This moving jaw clamps an optic's base to a rail. Heights are from the base's underside, distances out from the rail's middle. It must pull at once on the rail's lower 45 degree bevel, which lies on a line inward and down from 10.87 mm out and 3 mm up, and on a bevel of the base that rises inward from 8.3 mm out and 9 mm up to 5.8 and 11.5 mm.

It works in a 30 mm long window, whose inner wall is 8.3 mm out. A 4.5 mm bolt, 5.9 mm up and 12 mm from the window's front, pulls it with up to 820 N through 10 mm disc springs and a 7 mm nut. Two 3 mm coil springs, 7.5 mm either side of the bolt and 8.2 mm up, push it open by 4.15 mm, the bolt's 4.7 mm less the 0.55 mm by which the discs spread. A 2 mm dog enters from each end wall by 1.5 mm, 18 mm out and 3.7 mm up, to retain it. A moving part passes 11.5 mm up, and over the window's front 6 mm it passes 6.7 mm up beyond 18 mm out. Outdoor use; 6,000 a year.

Two 45 degree bevels share the pull only if the jaw can find its own height. Its bolt hole is therefore 5 mm, which gives 0.25 mm of float all round. Each bevel then takes half of the 820 N, or 410 × √2 = 580 N square to its face. With the jaw shut its inner face stays about 0.5 mm off the window's wall, so the bevels stop it and not the wall.

That load is light for 6061-T6. The hooked profile is constant, so the jaw is sawn from an extrusion to 29.8 mm, 0.1 mm short of each end wall, then milled, drilled and anodised.

A 12 mm wide gap in the outer part gives the discs a flat seat 13.2 mm out and lets the nut turn. Beyond that seat the top steps down to 6.2 mm, under the passing part. Pockets 3.2 mm wide and 2.4 mm deep hold the springs. The end slots are 7.4 mm long and 2.5 mm wide, so the dogs keep the open jaw in place without guiding the shut one.

CAD program (CadQuery, mm):

```python
"""Jaw: x runs back from its front end, 0.1 mm behind the window's front, y out from the rail's middle, z up from the base's underside.

BOLT_X, JAW_X and JAW_SPRINGS count from the base's front, 9.5 mm before the window.
"""

import cadquery as cq

FRONT_BLOCK = 9.5
RING_L = 28
PULL = 2
FAR = 23
FAR_FOOT = 21.3
FLOOR = 11.5  # the moving part passes at this height
RAIL_GAUGE = (19, 2.74)  # MIL-STD-1913 rail, 21.2 wide: its 45 degree bevels pass through the corners of this rectangle
VEE_HALF = sum(RAIL_GAUGE) / 2
VEE_Z = 3
LIP = 1.5
WINDOW, BEVEL = 8.3, 2.5  # the jaw's upper lip draws the base down by this bevel
GUIDE_Y = 18
GUIDE_Z = 3.7
BOLT_X, BOLT_Z = 21.5, 5.9
CAM_SHUT = 9.5
CAM_OPEN = 4.8
CAM_LIFT = CAM_SHUT - CAM_OPEN
JAW_PLAY, JAW_GAP, JAW_FLOAT, JAW_LIP, JAW_HOLE, JAW_BACK, JAW_H, JAW_STEP, NUT_ROOM = 0.1, 0.6, 0.25, 1.7, 5, 13.2, 11.2, 6.2, 12
JAW_X, JAW_L, JAW_FACE = FRONT_BLOCK + JAW_PLAY, RING_L + PULL - 2 * JAW_PLAY, WINDOW + JAW_GAP
DOG_D = 2
GUIDE_W = 2.5
GUIDE_DEPTH = 2
GUIDE_SLOT = (GUIDE_Y - CAM_LIFT - JAW_PLAY - DOG_D / 2, GUIDE_Y + JAW_GAP + DOG_D / 2)
JAW_SPRINGS, JAW_SPRING_Z = [BOLT_X + dx for dx in (-7.5, 7.5)], 8.2
JAW_POCKET_D = 3.2
JAW_POCKET = 2.4


def bar(corners, length):
    """A bar along x with corners (y, z), or (y, z, radius) where they are rounded."""
    body = cq.Workplane("YZ").polyline([c[:2] for c in corners]).close().extrude(length)
    for y, z, r in (c for c in corners if len(c) == 3):
        body = body.edges("|X").edges(cq.selectors.NearestToPointSelector((length / 2, y, z))).fillet(r)
    return body


def jaw_section():
    lip_z = FLOOR - BEVEL - JAW_GAP + JAW_FLOAT
    return [(VEE_HALF - LIP, 0, 0.5), (FAR_FOOT, 0, 2.8), (FAR_FOOT, JAW_STEP, 0.5), (JAW_BACK, JAW_STEP), (JAW_BACK, JAW_H, 0.5),
            (JAW_FACE - JAW_LIP, JAW_H, 0.4), (JAW_FACE - JAW_LIP, lip_z + JAW_LIP), (JAW_FACE, lip_z),
            (JAW_FACE, VEE_Z + VEE_HALF - JAW_FACE + 2 * JAW_FLOAT), (VEE_HALF + JAW_FLOAT, VEE_Z + JAW_FLOAT), (VEE_HALF - LIP, VEE_Z - LIP)]


nut_room = (
    cq.Workplane("XY")
    .box(NUT_ROOM, FAR, 2 * JAW_H, centered=(True, False, True))
    .translate((BOLT_X - JAW_X, JAW_BACK, BOLT_Z))
)

guide = (
    cq.Workplane("YZ")
    .center(sum(GUIDE_SLOT) / 2, GUIDE_Z)
    .slot2D(GUIDE_SLOT[1] - GUIDE_SLOT[0], GUIDE_W)
    .extrude(GUIDE_DEPTH)
)

result = (
    bar(jaw_section(), JAW_L)
    .cut(nut_room)
    .copyWorkplane(cq.Workplane("XZ", origin=(0, JAW_FACE, 0)))
    .pushPoints([(BOLT_X - JAW_X, BOLT_Z)])
    .hole(JAW_HOLE, FAR)
    # the spring pockets also cut through the upper lip
    .copyWorkplane(cq.Workplane("XZ", origin=(0, JAW_FACE - JAW_LIP, 0)))
    .pushPoints([(x - JAW_X, JAW_SPRING_Z) for x in JAW_SPRINGS])
    .hole(JAW_POCKET_D, JAW_LIP + JAW_POCKET)
    .cut(guide)
    .cut(guide.translate((JAW_L - GUIDE_DEPTH, 0, 0)))
)
```
